- Joins a robot's upper arm tube to the elbow drive, whose axis crosses the tube's at 90°. Sizes are from that crossing.
- Tube: ends at 76 mm; 88 mm outside, 81.5 mm bore for 28 mm; twelve radial M4, 8.5 mm from its end; a 4 mm pin midway between two of them, 3.5 mm from its end, in a slot on the side of the drive's front face.
- A sealing collar, 93 mm outside and 88.3 mm bore, slides over the tube's end up to 68 mm.
- Three leads, 2 to 2.2 mm thick, come through the tube and run to the drive's rear.
- Drive: front face at 72 mm; lip seal 90 x 8; bearing 85 x 13 starting 16 mm behind the face, with twelve M4 on a 75 mm circle and a 4 mm pin midway. Its 92.8 mm motor flange, 61 to 69 mm behind the face, must shed heat here. Length 146 mm.
- Rear cap at 75 mm: 100 mm outside, 92.9 mm spigot with O-ring, two M3 set screws 4 mm from the rim.
- Peak torque 204 N m. Rain and immersion.
- 100 a year.

The housing must be tight, light and true between two crossed axes. It is milled from a 6061-T6 block and bored, which needs no casting tools and leaves no pores in thin walls.

The barrel is 100 mm across and 147 mm long. Between bearing and cap its 93 mm bore is opened to 95 mm, a 2.5 mm wall, except for a 10 mm land round the motor flange. There the gap is only 0.1 mm, filled with thermal paste, so heat crosses into the wall, though only over three quarters of the way round: the branch's bore cuts away the rest of the land.

The branch ends in a shoulder for the tube and a 27 mm spigot. Its 69 mm bore leaves about 6 mm of wall for the M4 threads and still passes the leads. An O-ring groove in the 88 mm step before the shoulder seals the collar.

At the rear the mouth is widened to 94.1 mm, so the cap's O-ring passes the set screws' holes unsqueezed and meets a ramp behind them. Two slots in the rim let a lever lift the cap.

The part in build123d (millimetres):

```python
"""Elbow housing."""

import math
from types import SimpleNamespace
from build123d import *

SEAL_DEPTH, WALL_DEPTH, SEAT_DEPTH = 8, 16, 22  # behind a housing's front face: the seal's floor, the bearing's shoulder, the end of its pilot
COUPLING_WALL = 10
DOWEL = 4
DOWEL_PRESS, DOWEL_SLIP = 0.02, 0.2  # a pilot centres each part; its dowel only clocks it
BOND = 0.03
ROTOR_BEARING_WIDTH = 7
END_TURNS = 4
SPRING_ROOM = 2
SHIELD_FLANGE = 2
BRAKE_WIDTH = 10
HEAD_WIDTH = 7
CARRIER_BOSS = 5
CARRIER_POST = 7.5
FACE_CORD, FACE_GROOVE = 1.5, (2, 1.15)  # O-rings in a face: width, depth
BORE_CORD, BORE_GROOVE = 2, (2.65, 1.5)  # O-rings in a bore: width, least depth from the bore


def drive_sizes(**sizes):
    """A drive's sizes, and the heights that follow from them: z = 0 is the housing's front face, the motor lies behind it."""
    m = SimpleNamespace(**{"nest": 0, "others": {}, "seat_screw": None, **sizes})
    if not m.seat_screw:  # one ring of screws holds bearing, gear and motor
        m.seat_d, m.seat_pcd, m.seat_n, m.seat_pilot = m.gear_d, m.gear_pcd, m.gear_n, m.case_bore
    m.seat_thread = (m.seat_screw or m.gear_screw)[0]
    m.z_cup = -WALL_DEPTH - m.bearing_w
    m.z_spline = m.z_cup - m.case_w
    m.z_motor = m.z_spline - m.spline_w
    m.z_flange = m.z_motor - m.motor_flange
    m.z_cam = m.z_motor + 2
    m.z_front = m.z_motor - 0.5
    m.z_collar = m.z_front - ROTOR_BEARING_WIDTH
    m.z_stack = m.z_collar - 1 - END_TURNS
    m.z_shield = m.z_stack - m.stack - END_TURNS - 1
    m.z_rear = m.z_shield + m.nest  # the rear bearing may reach under the winding
    m.z_barrel = m.z_rear - ROTOR_BEARING_WIDTH - SPRING_ROOM
    m.z_brake = m.z_barrel - SHIELD_FLANGE
    m.z_encoder = m.z_brake - BRAKE_WIDTH
    m.z_head = m.z_encoder - HEAD_WIDTH
    m.z_board = m.z_head - CARRIER_POST
    m.z_shaft = m.z_encoder - 1.2
    m.z_tube = m.z_head - CARRIER_BOSS
    m.z_shield_screw = m.z_barrel + 4.2
    m.z_lead = m.z_shield + 3.5
    m.nose = m.journal - 2
    m.tube_end = m.tube - 0.8
    return m


BIG_SIZES = dict(  # what the two larger drives have in common
    link_n=12, link_screw=(5, 12), link_sink=(9, 5), tube=22, passage=19, gear_n=12, bearing_w=13, v_ring=(4, 6), boss_w=5, boss_screw=(6, 25), motor_flange=8,
    journal=30, bearing_d=42, spring=(0.4, 3.2), shaft_bore=24, shield_screw=8, brake_d=60, brake_pcd=52, brake_screw=(3, 25), head_d=58, head_room=46, code_ring=33, steady=(25, 32), ear_x=36)
BIG_PIECES = ("V-ring", "rotor bearing inner ring", "rotor bearing outer ring", "wave spring", "brake body", "brake disc", "motor encoder ring", "output encoder ring", "encoder head",
              "steady bearing inner ring", "steady bearing outer ring", "board carrier", "flexspline screw", "coupling screw", "brake screw", "shield screw")
LARGE = drive_sizes(  # axes 1 and 2: strain wave gear size 32, motor 76
    **BIG_SIZES, name="Large", track=90, seal_d=110, link_pcd=72, link_ring=81, pilot=60, hub=60, wall_bore=84,
    gear_d=110, gear_pcd=100, gear_screw=(5, 70), guide_pin=(5, 70), race=79, case_w=28, case_bore=90, spline_w=14, cup=82, boss_d=56, boss_pcd=44, boss_n=12,
    motor_pilot=90, flange_d=110, barrel=83, stator=76, air_gap=52, stack=18, nest=2, shield_hole=12)
MEDIUM = drive_sizes(  # axis 3: strain wave gear size 25, motor 60
    **BIG_SIZES, name="Elbow", others=dict.fromkeys(BIG_PIECES, "Large"), track=75, seal_d=90, link_pcd=60, link_ring=68, pilot=50, hub=50, wall_bore=64,
    gear_d=85, gear_pcd=75, gear_screw=(4, 60), guide_pin=(4, 60), race=60, case_w=22, case_bore=66, spline_w=10, cup=62, boss_d=45, boss_pcd=34, boss_n=10,
    motor_pilot=68, flange_d=92.8, barrel=67, stator=60, air_gap=40, stack=22, shield_hole=13.5)
COLLAR_D = 93
TUBE_D = 88
BRANCH_L = 68
TUBE_SEAT = 81.5
COLLAR_BORE = 88.3
STEP_L = 8
SPIGOT_L = 27
SPIGOT_BORE = 69
TUBE_SCREW = (4, 10)
TUBE_SCREW_N = 12
TUBE_SCREW_Z = 8.5
TUBE_PIN = (4, 8)
TUBE_PIN_Z = 3.5
TUBE_PIN_ANGLE = 180
TUBE_START = BRANCH_L + STEP_L
ELBOW = SimpleNamespace(d=100, front=72, rear=75, branch=[(COLLAR_D, 0), (COLLAR_D, BRANCH_L)], blend=10, drive=MEDIUM, coupling=None, bore=93, room=93, relief=95)
CAP_SPIGOT = 13
CAP_SCREW = (3, 5)
CAP_SCREW_Z = 4
MOUTH_L, MOUTH_RAMP = 6.5, 1.5  # a cap's O-ring passes the set screws' holes unsqueezed, and meets a ramp behind them
PRY_SLOT = (10, 1.5)  # two in each housing's rim, to lever the cap off


def section(corners):
    """A half section in XZ from (diameter, z) corners; a third number chamfers the corner, or rounds it if negative."""
    face = Face(Wire.make_polygon([(d / 2, z) for d, z, *_ in corners]))
    for d, z, *edge in corners:
        if edge:
            corner = [face.vertices().sort_by_distance((d / 2, z, 0))[0]]
            face = face.chamfer_2d(edge[0], edge[0], corner) if edge[0] > 0 else face.fillet_2d(-edge[0], corner)
    return face.rotate(Axis.X, 90)


def ring(inner, outer, z0, z1, edge=0):
    """The section of a plain ring or groove, with its corners chamfered by edge."""
    return section([(d, z, edge) if edge and d else (d, z) for d, z in ((inner, z0), (outer, z0), (outer, z1), (inner, z1))])


def cavity(bore):
    """The section of the room inside a bore that is given from its upper to its lower end."""
    (d0, z0, *_), (d1, z1, *_) = bore[0], bore[-1]
    upper = [(0, z0 + 1), (d0 + 3, z0 + 1), (d0 + 3, z0)] if d0 else []
    lower = [(d1 + 3, z1), (d1 + 3, z1 - 1), (0, z1 - 1)] if d1 else []
    return section(upper + bore + lower)


def raised(corners, by):
    return [(d, z + by, *edge) for d, z, *edge in corners]


def polar(r, angle):
    return r * math.cos(math.radians(angle)), r * math.sin(math.radians(angle))


def circle_of(pcd, count, start=0):
    return [polar(pcd / 2, start + 360 * k / count) for k in range(count)]


def radial(angle, r, z):
    """A place on a barrel, its z pointing outward."""
    return Rot(0, 0, angle) * Pos(r, 0, z) * Rot(0, 90, 0)


def drill(d, depth, places, on=Location()):
    """Holes from the plane `on` down its -z."""
    with Locations([on * Pos(*p) for p in places]):
        Cylinder(d / 2, depth, align=(Align.CENTER, Align.CENTER, Align.MAX), mode=Mode.SUBTRACT)


ALONG_X = Rot(0, 90, 0)


def groove_root(bore):
    return math.floor(bore - 2 * BORE_GROOVE[1])


def bore_groove(bore, z):
    """An O-ring's groove in a spigot that goes into this bore: root diameter, from, to."""
    return groove_root(bore), z - BORE_GROOVE[0] / 2, z + BORE_GROOVE[0] / 2


def cut_grooves(grooves, outer):
    for root, z0, z1 in grooves:
        revolve(ring(root, outer + 1, z0, z1), Axis.Z, mode=Mode.SUBTRACT)


def cut_face_groove(ring_bore, on):
    middle = ring_bore + FACE_CORD
    groove = ring(middle - FACE_GROOVE[0], middle + FACE_GROOVE[0], -FACE_GROOVE[1], 0)
    revolve(groove.moved(on), Axis.Z.located(on), mode=Mode.SUBTRACT)


def link_holes(m):
    return circle_of(m.link_pcd, m.link_n)


def link_dowel(m):
    return [polar(m.link_pcd / 2, 180 / m.link_n)]


def seat_holes(m):
    return circle_of(m.seat_pcd, m.seat_n)


def seat_pin(m):
    return [polar(m.seat_pcd / 2, 180 / m.seat_n)]


def cut_coupling(m, face, depth=COUPLING_WALL):
    """Where a link takes a drive's output flange: threads, dowel hole and O-ring groove. The face's z points out of the link."""
    drill(m.link_screw[0], depth, link_holes(m), face)
    drill(DOWEL + DOWEL_SLIP, depth, [(x, -y) for x, y in link_dowel(m)], face)
    cut_face_groove(m.link_ring, face)


def drive_seat(m, room):
    """Seal recess, front wall and the pilot for the crossed roller bearing, which opens into a bore of diameter `room`."""
    lead_in = min(0.5, (room - m.seat_d) / 2)
    mouth = m.seat_d + 2 * lead_in
    return [(m.seal_d, 0, 0.5), (m.seal_d, -SEAL_DEPTH), (m.wall_bore, -SEAL_DEPTH), (m.wall_bore, -WALL_DEPTH), (m.seat_d, -WALL_DEPTH), (m.seat_d, 1 - lead_in - SEAT_DEPTH),
            *([(mouth, -SEAT_DEPTH)] if room > mouth + 0.01 else []), (room, -SEAT_DEPTH)]


def cut_seat_holes(m, front):
    """The threads in a front wall, and the hole for the pin that lines the drive's parts up with them."""
    floor = front * Pos(0, 0, -SEAL_DEPTH)
    drill(m.seat_thread, WALL_DEPTH - SEAL_DEPTH, seat_holes(m), floor)
    drill(m.seat_thread - DOWEL_PRESS, WALL_DEPTH - SEAL_DEPTH, seat_pin(m), floor)


def tee_skin(t, past=0, stub=0):
    """Barrel and branch with their blend; past and stub lengthen them."""
    (d1, x1) = t.branch[-1]
    with BuildPart() as skin:
        with Locations(Rot(0, 0, 180)):
            Cylinder(t.d / 2, 2 * (max(t.front, t.rear) + 30))
        add(Solid.revolve(section([(0, 0), *t.branch[:-1], (d1, x1 + past + stub), (0, x1 + past + stub)]), 360, Axis.Z).moved(ALONG_X))
        seam = [e for e in skin.edges() if e.geom_type not in (GeomType.LINE, GeomType.CIRCLE)]
        fillet(seam, t.blend)
        split(bisect_by=Plane.XY.offset(t.front + past), keep=Keep.BOTTOM)
        split(bisect_by=Plane.XY.offset(-t.rear - past), keep=Keep.TOP)
    return skin.part


def cap_mouth(t):
    mouth = groove_root(t.bore) + 2 * BORE_CORD + 0.1
    return raised([(t.bore, MOUTH_L + MOUTH_RAMP), (mouth, MOUTH_L), (mouth, 0, 0.3)], -t.rear)


def tee_bore(t):
    if t.drive:
        return [*raised(drive_seat(t.drive, t.room), t.front), *cap_mouth(t)]
    return [(LARGE.pilot, t.front, 0.5), (LARGE.pilot, t.front - COUPLING_WALL, 0.5), (t.room, t.front - COUPLING_WALL, -1),
            (t.room, CAP_SPIGOT + 3 - t.rear), (t.bore, CAP_SPIGOT + 1 - t.rear), *cap_mouth(t)]


def tee_reliefs(t):
    """From where to where the barrel is thinned; a land stays round a motor's flange that gives its heat to the housing."""
    if not t.relief:
        return []
    start, end, m = CAP_SPIGOT + 1 - t.rear, t.front - SEAT_DEPTH - 1, t.drive
    return [(start, t.front + m.z_flange - 1), (t.front + m.z_motor + 1, end)] if m is MEDIUM else [(start, end)]


def branch_floor(t, d):
    """How far in a bore of diameter d goes to open fully into the barrel."""
    return math.floor(math.sqrt((t.room / 2) ** 2 - (d / 2) ** 2)) - 1


def branch_bore(t):
    end = t.branch[-1][1]
    if t.coupling:
        floor = branch_floor(t, t.undercut)
        return [(t.coupling.pilot, end, 0.5), (t.coupling.pilot, end - COUPLING_WALL), (t.undercut, end - COUPLING_WALL), (t.undercut, floor), (0, floor)]
    floor = branch_floor(t, SPIGOT_BORE)
    return [(SPIGOT_BORE, TUBE_START + SPIGOT_L, 1), (SPIGOT_BORE, floor), (0, floor)]


SPIGOT_OUTSIDE = [(TUBE_D, BRANCH_L), (TUBE_D, TUBE_START, 0.3), (TUBE_SEAT - BOND, TUBE_START), (TUBE_SEAT - BOND, TUBE_START + SPIGOT_L, 1)]
SPIGOT_GROOVES = [bore_groove(COLLAR_BORE, BRANCH_L + STEP_L / 2)]
SPIGOT_WALL = (TUBE_SEAT - SPIGOT_BORE) / 2
TUBE_END = Pos(TUBE_START, 0, 0) * ALONG_X  # where the tube stands on a branch


def tube_screw_places(d):
    return [radial(360 * (k + 0.5) / TUBE_SCREW_N, d / 2, TUBE_SCREW_Z) for k in range(TUBE_SCREW_N)]


def tube_pin_place(d):
    return radial(TUBE_PIN_ANGLE, d / 2, TUBE_PIN_Z)


def branch_face(t):
    return Pos(t.branch[-1][1], 0, 0) * ALONG_X * Rot(0, 0, 180)


def cap_screw_places(t):
    return [radial(a, t.d / 2, CAP_SCREW_Z - t.rear) for a in (90, 270)]


t = ELBOW

with BuildPart() as spigot:
    revolve(section([(0, BRANCH_L), *SPIGOT_OUTSIDE, (0, TUBE_START + SPIGOT_L)]), Axis.Z)
    cut_grooves(SPIGOT_GROOVES, TUBE_D)
with BuildPart() as passage:
    revolve(cavity(branch_bore(t)), Axis.Z)
with BuildPart() as tee:
    add(tee_skin(t))
    if not t.coupling:
        add(ALONG_X * spigot.part)
    revolve(cavity(tee_bore(t)).rotate(Axis.Z, 180), Axis.Z, mode=Mode.SUBTRACT)
    for z0, z1 in tee_reliefs(t):
        revolve(ring(0, t.relief, z0, z1).rotate(Axis.Z, 180), Axis.Z, mode=Mode.SUBTRACT)
    add(ALONG_X * passage.part, mode=Mode.SUBTRACT)
    if t.coupling:
        cut_coupling(t.coupling, branch_face(t))
    else:
        for place in tube_screw_places(TUBE_SEAT):
            drill(TUBE_SCREW[0], SPIGOT_WALL + 1, [(0, 0)], TUBE_END * place)
        drill(TUBE_PIN[0] - DOWEL_PRESS, SPIGOT_WALL + 1, [(0, 0)], TUBE_END * tube_pin_place(TUBE_SEAT))
    if t.drive:
        cut_seat_holes(t.drive, Pos(0, 0, t.front))
    else:
        cut_coupling(LARGE, Pos(0, 0, t.front))
    for place in cap_screw_places(t):
        drill(CAP_SCREW[0], CAP_SCREW[1], [(0, 0)], place)
    with Locations((0, 0, -t.rear)):
        Box(t.d + t.blend, PRY_SLOT[0], 2 * PRY_SLOT[1], mode=Mode.SUBTRACT)

result = tee.part
```
